In a small unmanned aircraft, the control electronics sit in a second storey above the power units on a plywood tray. Design that storey; 20 are needed a year.

Datum: the tray's top face, midway between its front pair of 3.4 mm holes; x aft, z up.

- Tray: 3 mm thick, holes at x = 0 and 84, y = ±37, reached from below.
- Power units on the tray: up to 14 mm high, within y = ±26.
- Servo board, 50 x 80 mm: centre x = 82, underside z = 28, 3.2 mm holes on 42 x 72.
- Flight controller: centre x = 31, holes on a 30.5 mm square; its dampers rest at z = 26.
- Two radios, 34 x 18 mm, at x = 31, y = ±32, and a 14 x 22 mm airspeed sensor at x = -1, all taped down.
- Leads pass between the storeys.
- Contents about 55 g; landings of 8 g.

Twelve fixing points at three heights would mean many loose spacers on a flat plate. Sintered in PA12, plate, legs and posts are one piece, with no tool to pay for at 20 a year.

The plate is 118 x 88 mm and 1.6 mm thick, with its top at z = 23. That leaves 7.4 mm over the tallest power unit for leads. In an 8 g landing the contents push with only 0.055 × 9.81 × 8 = 4.3 N, so the plate needs no ribs.

Four 7.5 mm legs stand on the tray. Posts of 7 mm rise to z = 28 for the servo board and to z = 26 for the dampers, and run on below the plate to give their screws more thread. All have 2.3 mm pilot holes for 2.9 mm tapping screws, which saves inserts.

A 36 x 60 mm window under the servo board and a 22 mm hole under the flight controller save mass and let leads through.

The model, in build123d:

```python
"""Avionics deck, in the aircraft's axes: the brief's datum lies at x = 122, y = 0, z = 121."""

from build123d import *

LARGE_PILOT = 2.3
PLY = 3
TRAY_Z = 118
DECK_Z, DECK_X, DECK_HALF, DECK_LEG_X, DECK_LEG_Y = 144, (112, 230), 44, (122, 206), 37
BOARD = Pos(204, 0, DECK_Z + 5)
BOARD_HOLES = (42, 72)
BOARD_THICK = 1.6
AUTOPILOT, AUTOPILOT_HOLES, DAMPER = Pos(153, 0, DECK_Z + 5), 30.5, 2  # standard 30.5 mm flight controller pattern
OVER = Rot(180, 0, 0)  # a screw that is driven upward
CUT = Mode.SUBTRACT


def pin(place, d, z0, z1):
    return Solid.make_cylinder(d / 2, z1 - z0, Plane(place * Pos(0, 0, z0)))


def left(place, flip=False):
    """The same place on the left side; flip turns a piece over that is the same above and below."""
    plane = Plane(place)
    origin, x_dir, z_dir = (Vector(v.X, -v.Y, v.Z) for v in (plane.origin, plane.x_dir, plane.z_dir))
    return Location(Plane(origin, x_dir=x_dir, z_dir=-z_dir if flip else z_dir))


def both(*places, flip=False):
    """Left first, then right, for each place."""
    return [side for place in places for side in (left(place, flip), place)]


DECK_SCREWS = [Pos(x, DECK_LEG_Y, TRAY_Z) * OVER for x in DECK_LEG_X]
BOARD_SCREWS = [BOARD * Pos(side * BOARD_HOLES[0] / 2, BOARD_HOLES[1] / 2, BOARD_THICK) for side in (-1, 1)]
AUTOPILOT_SCREWS = [AUTOPILOT * Pos(side * AUTOPILOT_HOLES / 2, AUTOPILOT_HOLES / 2, BOARD_THICK + DAMPER / 2) for side in (-1, 1)]

with BuildPart() as deck:
    with BuildSketch(Plane.XY.offset(DECK_Z)):
        with Locations((sum(DECK_X) / 2, 0)):
            RectangleRounded(DECK_X[1] - DECK_X[0], 2 * DECK_HALF, 8)
        with Locations((BOARD.position.X, 0)):
            RectangleRounded(36, 60, 5, mode=CUT)
        with Locations((AUTOPILOT.position.X, 0)):
            Circle(11, mode=CUT)
    extrude(amount=-1.6)
    add([pin(place, 7.5, TRAY_Z - DECK_Z + 0.5, -PLY) for place in both(*DECK_SCREWS)])
    add([pin(place, 7, -12, -BOARD_THICK) for place in both(*BOARD_SCREWS)] + [pin(place, 7, -14, -BOARD_THICK - 1.5 * DAMPER) for place in both(*AUTOPILOT_SCREWS)])
    add([pin(place, LARGE_PILOT, -14.5, 0) for place in both(*DECK_SCREWS, *BOARD_SCREWS, *AUTOPILOT_SCREWS)], mode=CUT)

result = deck.part
```
